Please design the support by which a drawn stainless tank is held down in its casing. Two sit under each tank, crosswise, so we need 4,000 a year.

Take the upper face of the casing's floor as zero. The tank's flat underside, 0.8 mm stainless 304, is nominally 38.7 mm above it, but drawn tanks vary in depth. Sponge pads, 20 mm across and 6 mm thick, go between your part and the casing's floor and should be squeezed to 4 mm to take up that scatter.

Two M4 x 12 screws come up through the casing's floor, 40 mm left and right of the middle, on the part's centreline. Once the tank is in, only the underside can be reached. The tank must not be pierced.

Stay within 60 mm of the centreline to front and rear. If someone lifts the empty bath by its rim, 108 N hangs on the four screws. The space is warm and may be damp.

The tank can't be drilled and the screws can only be turned from below, so the part must bring a fixed thread down from the tank's floor. I fold a hat section from 1 mm stainless 304, which spot-welds to a tank of the same steel, and passivate it after welding.

- **Height:** 34.7 mm overall leaves 38.7 - 34.7 = 4 mm for the squeezed pads.
- **Flanges:** each is 15 mm wide and 110 mm long, which gives the welding electrodes flat metal on both sides.
- **Web:** it is 70 mm wide and has two 5.4 mm holes, 80 mm apart, for pressed-in M4 nuts. The hollow above keeps the screw ends away from the tank.
- **Strength:** each screw pulls with 108 / 4 = 27 N. In the middle of a 68 mm span this gives 27 x 68 / 4 = 459 N·mm. Spread over 55 mm of length less the 5.4 mm hole, that is 459 / (49.6 x 1² / 6) = 56 MPa, so 1 mm is enough.

The model, in FreeCAD:

```python
"""Saddle. Spot-welded under the tank; its screws hold the tank down in its casing.
z = 0 is the underside of the web, 4 mm above the upper face of the casing's floor."""

import FreeCAD as App
import Part
from FreeCAD import Vector

SHEET = 1.0
CLINCH = {3: 4.2, 4: 5.4}  # holes for self-clinching nuts and standoffs
RIM_Z = 255
TANK_T = 0.8
TANK_DEPTH = 195
FLOOR_Z = RIM_Z - TANK_DEPTH
SADDLE_L = 110
SADDLE_W = 70
SADDLE_FLANGE = 15
SADDLE_SCREW_X = 40
SADDLE_GAP = 4
CASE_Z = 19.5


def strip(points, t, length):
    """Folded sheet, centred along X: one face runs through the (y, z) points and the metal lies to its left.
    Inside radii are one thickness."""
    face = [Vector(0, y, z) for y, z in points]
    left = [Vector(1, 0, 0).cross(b - a).normalize() for a, b in zip(face, face[1:])]
    back = [p + (a + b) * (t / (1 + a.dot(b))) for p, a, b in zip(face, [left[0], *left], [*left, left[-1]])]
    section = Part.Face(Part.makePolygon(face + back[::-1] + [face[0]]))
    sheet = section.translated(Vector(-length / 2, 0, 0)).extrude(Vector(length, 0, 0))

    inside, outside = [], []
    for k in range(1, len(face) - 1):
        turns_left = left[k - 1].cross(left[k]).x > 0
        inside.append(back[k] if turns_left else face[k])
        outside.append(face[k] if turns_left else back[k])
    for corners, radius in ((inside, t), (outside, 2 * t)):
        edges = [e for e in sheet.Edges if any((e.CenterOfMass - p).Length < 1e-4 for p in corners)]
        sheet = sheet.makeFillet(radius, edges)
    return sheet


half, high = SADDLE_W / 2, FLOOR_Z - TANK_T - CASE_Z - 2 * SHEET - SADDLE_GAP
saddle = strip([(-half - SADDLE_FLANGE, high), (-half, high), (-half, 0),
                (half, 0), (half, high), (half + SADDLE_FLANGE, high)], SHEET, SADDLE_L)
for x in (-SADDLE_SCREW_X, SADDLE_SCREW_X):
    saddle = saddle.cut(Part.makeCylinder(CLINCH[4] / 2, 3 * SHEET, Vector(x, 0, -SHEET)))

result = saddle
Part.show(result)
```
